Two of a toy quadcopter's four rotors turn anticlockwise, seen from above, and need this propeller. Heights are from the top face of the shaft's upper bearing.
- Lift: 0.6 N at 6,600 rpm, for about 8 mN m.
- Shaft: 1.99 mm, with a flat 0.7 mm from its axis from 2.8 mm upward.
- Underneath: it stands on the bearing's inner ring, 3.3 mm across. The fixed collar round the bearing is 13 mm across and level with it.
- On top: a nut 5.1 mm across clamps it at 9.1 mm.
- Room: the craft's body begins 69 mm from the axis. The arm below rises to 2 mm at a radius of 67 mm.
- It will hit walls, furniture and fingers. The customer replaces it by hand.
- 200,000 a year, plus spares.

Strikes settle the material, not lift. At full lift each blade carries 0.3 N some 41 mm beyond the end of its thickened root, which is only about 10 MPa there. PA6 bends and recovers where a stiffer, brittle plastic would chip, so I injection mould it in that.

Two blades reach a 67 mm radius, nearly all the room there is, because a large disc needs least power. They are set at about 25 degrees near the hub and 12 at the tip, widest at mid-span. Thickness falls from 1.5 to 0.9 mm, with edges of 0.7 mm so that the mould fills. The roots thicken into the 6.5 mm hub.

A 3.2 mm boss keeps the hub 0.4 mm above the fixed collar. The bore is a D, 2.02 mm across. Its lowest 3 mm are round and guide the shaft while the customer turns the propeller to find the flat. A drill removes the central sprue and opens the bore at the top.

CAD program (build123d, mm):

```python
"""Propeller A. The top face of the shaft's upper bearing, from which the brief counts heights, is at z = 56.2."""

import math
from bisect import bisect
from functools import cache
from build123d import *

DRAFT = 1.0
BEARING_BORE = 2
COLLAR_TOP_Z = 56.2
SHAFT_D = BEARING_BORE - 0.01
SPACER_D = 3.2
FLAT_Y = 0.7
HUB_D, HUB_Z, HUB_TOP_Z = 6.5, 56.6, 65.3
HUB_BORE, HUB_FLAT_Z, HUB_MOUTH = 2.02, 60, (2.2, 64.5)  # a D bore, drilled open from above
PIP, PIP_R = (1.6, 0.3), 14  # pips under the clockwise blades and their pods tell where each propeller belongs
BLADE = [(2, 2.3, -2.2, 63.2, 60.9, 1.5), (10, 5.6, -2.1, 64.4, 60.8, 1.4), (19, 8.5, -2.2, 65.6, 60.5, 1.3), (28, 9.9, -3.3, 66.5, 60.3, 1.2),
         (38, 9.6, -4, 66.8, 61, 1.1), (48, 8.2, -3.9, 66.8, 62.8, 1.05), (58, 5.5, -3.2, 67, 64.8, 1), (67, 2.3, -2.3, 67.2, 66.2, 0.9)]
BLADE_EDGE, BLADE_NOSE, BLADE_CAMBER, BLADE_STEP = 0.7, 0.2, 0.04, 5  # edges thick enough to fill
ROOT_BLEND = (1.6, 6)  # the blade thickens by so much into the hub, from that radius
UP = (Align.CENTER, Align.CENTER, Align.MIN)
CUT = Mode.SUBTRACT


def rod(d, z0, z1, mode=Mode.ADD):
    """A plain cylinder between two heights."""
    with Locations((0, 0, min(z0, z1))):
        Cylinder(d / 2, abs(z1 - z0), align=UP, mode=mode)


def peg(d, tip, root, mode=Mode.ADD, draft=DRAFT):
    """A cylinder of diameter d at its tip, with draft toward its root."""
    radii = (d / 2, d / 2 + abs(root - tip) * math.tan(math.radians(draft)))
    with Locations((0, 0, min(tip, root))):
        Cone(*(radii if tip < root else radii[::-1]), abs(root - tip), align=UP, mode=mode)


def between(rows, at):
    """The values at a place along the first column, on a smooth curve through the rows."""
    k = min(max(bisect([r[0] for r in rows], at) - 1, 0), len(rows) - 2)
    before, a, b, after = rows[max(k - 1, 0)], rows[k], rows[k + 1], rows[min(k + 2, len(rows) - 1)]
    h = b[0] - a[0]
    u = (at - a[0]) / h
    return [(1 + 2 * u) * (1 - u) ** 2 * p + u * u * (3 - 2 * u) * q + h * u * (1 - u) * ((1 - u) * (q - o) / (b[0] - before[0]) - u * (r - p) / (after[0] - a[0]))
            for o, p, q, r in zip(before[1:], a[1:], b[1:], after[1:])]


def blade_line(r, side):
    """Leading edge, middle and trailing edge of the blade's top (1), camber line (0) or underside (-1)."""
    lead, trail, lead_z, trail_z, thick = between(BLADE, r)
    blend = ROOT_BLEND[0] * max((ROOT_BLEND[1] - r) / (ROOT_BLEND[1] - BLADE[0][0]), 0) ** 2
    middle = (r, (lead + trail) / 2, (lead_z + trail_z) / 2 + BLADE_CAMBER * (lead - trail) + side * (thick + 1.5 * blend) / 2)
    back, edge = abs(side) * (BLADE_NOSE + blend / 5), side * (BLADE_EDGE + blend) / 2
    return [(r, lead - back, lead_z + edge), middle, (r, trail + back, trail_z + edge)]


def blade_section(r):
    top, camber, under = (blade_line(r, side) for side in (1, 0, -1))
    return Wire([Edge.make_three_point_arc(*arc) for arc in (top, (top[2], camber[2], under[2]), under[::-1], (under[0], camber[0], top[0]))])


BLADE_RADII = [BLADE[0][0], HUB_D / 2, (HUB_D / 2 + ROOT_BLEND[1]) / 2, *range(BLADE[0][0] + BLADE_STEP, BLADE[-1][0] + 1, BLADE_STEP)]


def hub_bore():
    """The D bore, up to the gate. Its round lower end guides the shaft while the flat is found."""
    with BuildPart() as p:
        rod(HUB_BORE, COLLAR_TOP_Z, HUB_MOUTH[1])
        with BuildSketch(Plane.YZ):
            flat = FLAT_Y + (HUB_BORE - SHAFT_D) / 2
            Polygon((flat + 0.5, HUB_FLAT_Z - 0.8), (flat + 0.5, HUB_TOP_Z), (flat, HUB_TOP_Z), (flat, HUB_FLAT_Z), align=None)
        extrude(amount=HUB_BORE, both=True, mode=CUT)
        peg(HUB_BORE - 0.3, COLLAR_TOP_Z + 0.35, COLLAR_TOP_Z, draft=45)  # lead-in
    return p.part


@cache
def propeller_blank(hand):
    """The propeller before it is bored; a boss under the hub stands on the upper bearing's inner ring."""
    blade = Solid.make_loft([blade_section(r) for r in BLADE_RADII])
    boss_r, hub_r = SPACER_D / 2, HUB_D / 2
    with BuildPart() as p:
        with BuildSketch(Plane.XZ.rotated((0, 0, -90))):
            Polygon((0, COLLAR_TOP_Z), (boss_r, COLLAR_TOP_Z), (boss_r, HUB_Z), (hub_r - 0.15, HUB_Z), (hub_r, BLADE[0][4]), (hub_r, BLADE[0][3]),
                    (hub_r - 0.05, HUB_TOP_Z - 0.3), (hub_r - 0.35, HUB_TOP_Z), (0, HUB_TOP_Z), align=None)
        revolve(axis=Axis.Z)
        with PolarLocations(0, 2):
            add(blade if hand > 0 else mirror(blade, Plane.XZ, mode=Mode.PRIVATE))
            if hand < 0:
                _, y, z = blade_line(PIP_R, -1)[1]
                with Locations((PIP_R, -y)):
                    peg(PIP[0], z - 2 * PIP[1], z + 2 * PIP[1], draft=5)
    return p.part


hand = 1

mouth_r, mouth_z = HUB_MOUTH[0] / 2, HUB_MOUTH[1]
with BuildPart() as p:
    add(propeller_blank(hand))
    add(hub_bore(), mode=CUT)
    with BuildSketch(Plane.XZ):
        Polygon((0, HUB_TOP_Z), (0, mouth_z - mouth_r / math.tan(math.radians(59))), (mouth_r, mouth_z), (mouth_r, HUB_TOP_Z), align=None)
    revolve(axis=Axis.Z, mode=CUT)

result = p.part
```
